On top of a servo motor's terminal box, this part closes the box and carries two turnable connectors. The box rim is 55 x 88 with 4 mm walls and M3 threads 45 x 78 apart; a 1 mm gasket on it must end up 0.8 thick. Seen from the shaft end and measured from the rim's centre, the connectors stand 10 left and 21 rearward, and 10 right and 19 forward. Each has a 28 mm square foot with four M3 screws, 8 long, in a 22.6 square through 3 mm of foot, and a 20.8 collar that reaches 7 below its seat. Below the foot's seat its stem reaches down 11.6, with a 24 mm spring under the collar, and mustn't enter the box. Turning a connector takes 2.2 N m. It must be IP65, and 5,000 are needed a year.

The stems set the height. With seats at 13.5 and 12 above the gasket's land, both end inside the lid. The deck is 3 thick with its ceiling at 8.5, so the 24 mm springs have room beneath it. A hollow shape with 3 mm walls and many bosses suits die casting in A380.

The foot screws go into blind threads, 6 deep, in bosses that hang from the ceiling; the 5 mm of screw below the foot fits, and no hole breaks through to leak. Each seat has a 25 mm recess, 1.2 deep, which squeezes an O-ring of 1.5 by 20%.

Four pads at the corners stand 0.8 proud of the gasket's land. The lid is screwed down metal to metal on them, so the gasket's squeeze doesn't depend on the fitter's hand.

The part in build123d (millimetres):

```python
"""Box lid."""

import math
from functools import cache
from build123d import *

SHORT_DRAFT = 3  # ribs, pockets and pins
STOCK = 0.5
TAPS = {3: (0.5, 2.5), 4: (0.7, 3.3), 5: (0.8, 4.2), 6: (1, 5), 8: (1.25, 6.8)}  # pitch, core drill
CLEAR = {3: 3.4, 4: 4.5, 5: 5.5, 6: 6.6}  # ISO 273 medium
BOX_W = 55
BOX_Z = (-301.5, -213.5)
BOX_CORNER = 3
BOX_WALL = 4
BOX_L = BOX_Z[1] - BOX_Z[0]
LID_SCREWS = (45, 78)
GASKET_GAP = 0.8
LID_RIM, LID_DECK, LID_INSET, LID_WALL, LID_NOTCH, LID_EDGE = 4.5, 11.5, 1.5, 3, 4, 0.7
LID_PAD = 3
LID_STOCK = GASKET_GAP + 0.2
SIGNAL_AT, SIGNAL_SEAT = (-10, -21), 13.5  # right and forward of the lid's middle, seen from the shaft end; height of the seat
POWER_AT, POWER_SEAT = (10, 19), 12
FOOT = 28
FOOT_HOLES = 22.6
FOOT_COLLAR = 20.8
FOOT_HOLE = 21
FOOT_THREAD, FOOT_DRILL, LID_BOSS_Z = 6, 7.5, 2.5
FOOT_RING_SEAT = (25, 1.2)
UP, DOWN = (Align.CENTER, Align.CENTER, Align.MIN), (Align.CENTER, Align.CENTER, Align.MAX)


def slope(angle):
    return math.tan(math.radians(angle))


def mirrored(x, y):
    return [(x, y), (-x, y), (-x, -y), (x, -y)]


def outline(corners, plane=Plane.XY):
    """A polygon; a corner with a third number is rounded by it."""
    area = sum(a[0] * b[1] - a[1] * b[0] for a, b in zip(corners, corners[1:] + corners[:1]))
    with BuildSketch(plane) as sketch:
        Polygon(*[c[:2] for c in corners][:: 1 if area > 0 else -1], align=None)
        for x, y, radius in (c for c in corners if len(c) == 3):
            fillet(sketch.vertices().sort_by_distance((x, y, 0))[0], radius)
    return sketch.sketch


def section(corners):
    """Half a section through the axis, from (radius, z) corners."""
    return outline(corners, Plane.XZ)


def drilling(d, depth, thread=0, thread_depth=0):
    """A blind hole that goes down from z = 0 and ends in the drill's point; a thread is drawn at its major diameter."""
    mouth = [(thread / 2, 0), (thread / 2, -thread_depth), (d / 2, -thread_depth)] if thread else [(d / 2, 0)]
    with BuildPart() as hole:
        revolve(section([(0, 0), *mouth, (d / 2, -depth), (0, -depth - d / 2 * slope(20))]), Axis.Z)
    return hole.part


def tapping(thread, thread_depth, depth):
    return drilling(TAPS[thread][1], depth, thread, thread_depth)


LID_HOLES = mirrored(LID_SCREWS[0] / 2, LID_SCREWS[1] / 2)
FOOT_SCREWS = mirrored(FOOT_HOLES / 2, FOOT_HOLES / 2)
SEATS = [((SIGNAL_AT[0], -SIGNAL_AT[1]), SIGNAL_SEAT), ((POWER_AT[0], -POWER_AT[1]), POWER_SEAT)]  # on the lid


def notched_corners(wall, boss):
    """The box's plan, drawn in by wall, with a notch that passes each lid screw at the distance boss."""
    x, y, (sx, sy) = BOX_W / 2 - wall, BOX_L / 2 - wall, LID_HOLES[0]
    corner = [(x, sy - boss, 1.2), (sx - boss, sy - boss, LID_NOTCH - 0.5), (sx - boss, y, 1.2)]
    return [(u * a, v * b, r) for u, v in mirrored(1, 1) for a, b, r in corner[:: u * v]]


def notched(wall, boss, plane):
    return outline(notched_corners(wall, boss), plane)


LID_CEILING = LID_DECK - LID_WALL


@cache
def lid_room():
    """The lid's underside, with a boss under each screw of the connector feet."""
    with BuildPart() as room:
        extrude(notched(BOX_WALL + 1, LID_NOTCH + 3, Plane.XY.offset(LID_CEILING)), amount=-LID_CEILING - 2, taper=-SHORT_DRAFT)
        for at, _ in SEATS:
            with Locations((*at, LID_BOSS_Z)):
                with Locations(*FOOT_SCREWS):
                    Cone(3, 3.4, LID_CEILING - LID_BOSS_Z, align=UP, mode=Mode.SUBTRACT)
    return room.part


@cache
def lid_casting():
    """Drawn upright, with z = 0 in the gasket's land, 0.8 above the box's rim, and y toward the rear of the motor."""
    with BuildPart() as casting:
        with BuildSketch(Plane.XY.offset(-LID_STOCK)):
            RectangleRounded(BOX_W, BOX_L, BOX_CORNER)
        extrude(amount=LID_RIM + LID_STOCK, taper=2)
        fillet(casting.faces().sort_by(Axis.Z)[-1].edges(), LID_EDGE)
        extrude(notched(LID_INSET + 0.4, LID_NOTCH + 0.4, Plane.XY.offset(LID_DECK)), amount=LID_RIM - LID_DECK, taper=-SHORT_DRAFT)
        for (x, y), height in SEATS:
            with BuildSketch(Plane.XY.offset(LID_RIM)):
                with Locations((x * 1.1, y)):
                    RectangleRounded(FOOT + 1.5 + abs(x) * 0.2, FOOT + 1.5, 3)
            extrude(amount=height + STOCK - LID_RIM, taper=SHORT_DRAFT)
        add(lid_room(), mode=Mode.SUBTRACT)
        for at, height in SEATS:
            with Locations((*at, LID_CEILING)):
                Cone(FOOT_COLLAR / 2 - 0.7, FOOT_COLLAR / 2 - 0.4, height + STOCK - LID_CEILING, align=UP, mode=Mode.SUBTRACT)
    return casting.part


with BuildPart() as lid:
    add(lid_casting())
    split(bisect_by=Plane.XY.offset(-GASKET_GAP))
    extrude(notched(-BOX_WALL, LID_PAD, Plane.XY), amount=-LID_STOCK, mode=Mode.SUBTRACT)  # the gasket's land; a pad stays at each corner
    with Locations(*[(x, y, LID_RIM) for x, y in LID_HOLES]):
        Cylinder(CLEAR[3] / 2, LID_RIM + LID_STOCK, align=DOWN, mode=Mode.SUBTRACT)
    for at, height in SEATS:
        with Locations((*at, height)):
            Box(FOOT + 8, FOOT + 2, 1, align=UP, mode=Mode.SUBTRACT)
            Cylinder(FOOT_HOLE / 2, height - LID_CEILING, align=DOWN, mode=Mode.SUBTRACT)
            Cylinder(FOOT_RING_SEAT[0] / 2, FOOT_RING_SEAT[1], align=DOWN, mode=Mode.SUBTRACT)
            with Locations(*FOOT_SCREWS):
                add(tapping(3, FOOT_THREAD, FOOT_DRILL), mode=Mode.SUBTRACT)

result = lid.part
```
